You have the piece that turns a gripper piston's 13 mm stroke into 8 mm at each of two jaws, both ways. Heights are from the mounting face, jaws closed, x from the centre.

The piston meets it at z 4.9 with a pilot 9.3 x 1, a 6 x 1.5 O-ring and an M6 screw. It runs in a 12 mm bush from z 21.5 to 27.5 and a rod seal at z 19.8, which it enters end first. Each jaw has a T-slot leaning towards the centre as z rises, 8 in 13. At z 27.8 its wide part lies from x 14.5 to 19.2 and is 11.8 wide; the throat, from x 9.9, is 5.8 wide. Inward of the throat, as far as the jaw's end at x 2, its cheeks stand 11.8 apart. The slot runs from z 28.1 to 46.1. The housing's well, 41.5 x 14.8, has its floor at z 27.5. A fixed plate lies at z 46.5.

At 8 bar the piston pulls 769 N and pushes 860 N. Greased, indoors, 3,000 a year.

Sliding under load on hard jaws calls for a hard skin over a tough core. I take 16MnCr5, milled soft, case-hardened, then ground on stem and wings.

The height is what the travel leaves. From z 27.8 the head may rise 13 mm and must stay under the plate at 46.5, so 5.4 mm leaves 0.3 of clearance. Each wing is 11.5 wide on a neck of 5.5, with 0.025 mm of play on each slanted face. The stem follows the head up between the jaws' cheeks; at x 2, where they end, it is only 11.3 wide, and the jaws draw apart as it rises. Half the pull, 385 N, becomes about 630 N square to the slope with friction of 0.1. On roughly 36 mm² of hook face that is 18 MPa, and a little more at the end of travel.

Head and stem are one piece. A relief 1 mm wide under the head lets the grinding wheel run out, and a 30° lead-in at the free end spares the rod seal. That end is recessed for pilot and O-ring and tapped M6. Small lead-ins on the wings help them find their slots.

CAD program (build123d, mm):

```python
"""Wedge hook."""

from collections import namedtuple
from math import radians, tan
from build123d import *

Tapped = namedtuple("Tapped", "d pitch drill thread depth")  # size, pitch, tap drill, depth tapped, depth drilled
POINT = 140  # drill point
HEIGHT = 48
BOSS_Z = 17.9
ROD_D = 12
ROD_PLAY = 0.03
TRAVEL, STROKE = 13, 8  # of the piston, of each jaw
SLOPE = STROKE / TRAVEL
WELL_Z = 27.5
WEDGE_Z, WEDGE_H, WEDGE_LENGTH, WEDGE_WIDTH, WEB = 27.8, 5.4, 37.4, 11.5, 5.5
CORE_X, HOOK_X, WING_IN_X, WING_OUT_X = 9.5, 9.9, 14.5, 19.2
WING_PLAY = 0.025
WING_LEAD = 0.5
STEM_Z, STEM_LEAD, RELIEF_D, RELIEF_W = BOSS_Z - TRAVEL, 0.6, 11.2, 1
STEM_TAP = Tapped(6, 1, 5, 13, 15.5)
STEM_RING_D, STEM_RING_SUNK = 9.4, 1.2  # O-ring 6 x 1.5, squeezed 20 %
PILOT_H = 1


def slant(x, z):
    """The point at level z on the wedge face that lies at x."""
    return x - (z - WEDGE_Z) * SLOPE, z


def band(x0, x1):
    """The strip between two wedge faces, from the well's floor to above the head."""
    return [slant(x0, WELL_Z), slant(x1, WELL_Z), slant(x1, HEIGHT), slant(x0, HEIGHT)]


WING_TIP_Z = WEDGE_Z + (WING_OUT_X - WING_PLAY - WEDGE_LENGTH / 2) / SLOPE


def stepped(*steps, lead=0, point=False):
    """The room of a hole of steps (diameter, depth) along +Z, with a lead-in and the drill's point."""
    profile, start = [(0, 0)], 0
    for d, depth in steps:
        profile += [(d / 2, start), (d / 2, depth)]
        start = depth
    if lead:
        profile[1:2] = [(steps[0][0] / 2 + lead, 0), (steps[0][0] / 2, lead)]
    profile.append((0, start + point * steps[-1][0] / 2 / tan(radians(POINT / 2))))
    with BuildPart(mode=Mode.PRIVATE) as room:
        with BuildSketch(Plane.XZ):
            Polygon(*profile, align=None)
        revolve(axis=Axis.Z)
    return room.part


def tapped(tap, *before, lead=0):
    return stepped(*before, (tap.d, tap.thread), (tap.drill, tap.depth), lead=lead, point=True)


def holes(room, way, mouths):
    """Cuts the room from the part being built, at each mouth, along way."""
    with Locations(*[Plane(mouth, z_dir=way).location for mouth in mouths]):
        add(room, mode=Mode.SUBTRACT)


TO_TIPS = (0, 0, 1)

top, rod = WEDGE_Z + WEDGE_H, (ROD_D - ROD_PLAY) / 2
with BuildPart() as wedge:
    # One wing, with a lead-in and a groove on each side for the jaw's hooks
    with BuildSketch(Plane.XZ):
        Polygon((0, WEDGE_Z), (WEDGE_LENGTH / 2, WEDGE_Z), (WEDGE_LENGTH / 2, WING_TIP_Z), slant(WING_OUT_X - WING_PLAY, top), (0, top), align=None)
    extrude(amount=WEDGE_WIDTH / 2, both=True)
    with BuildSketch(Plane.YZ.offset(HOOK_X)):
        with Locations((WEDGE_WIDTH / 2, WEDGE_Z), (-WEDGE_WIDTH / 2, WEDGE_Z)):
            RegularPolygon(WING_LEAD, 4)
    extrude(amount=WEDGE_LENGTH / 2, mode=Mode.SUBTRACT)
    for side in (1, -1):
        with BuildSketch(Plane.XZ.offset(side * WEB / 2)):
            Polygon(*band(CORE_X, WING_IN_X + WING_PLAY), align=None)
        extrude(amount=side * WEDGE_WIDTH, mode=Mode.SUBTRACT)
    mirror(about=Plane.YZ)
    # Stem, with a lead-in for the rod seal and a grinding relief
    with BuildSketch(Plane.XZ):
        Polygon((0, STEM_Z), (rod - STEM_LEAD * tan(radians(30)), STEM_Z), (rod, STEM_Z + STEM_LEAD), (rod, WEDGE_Z - RELIEF_W),
                (RELIEF_D / 2, WEDGE_Z - RELIEF_W), (RELIEF_D / 2, WEDGE_Z), (0, WEDGE_Z), align=None)
    revolve(axis=Axis.Z)
    holes(tapped(STEM_TAP, (STEM_RING_D, PILOT_H + STEM_RING_SUNK)), TO_TIPS, [(0, 0, STEM_Z)])

result = wedge.part
```
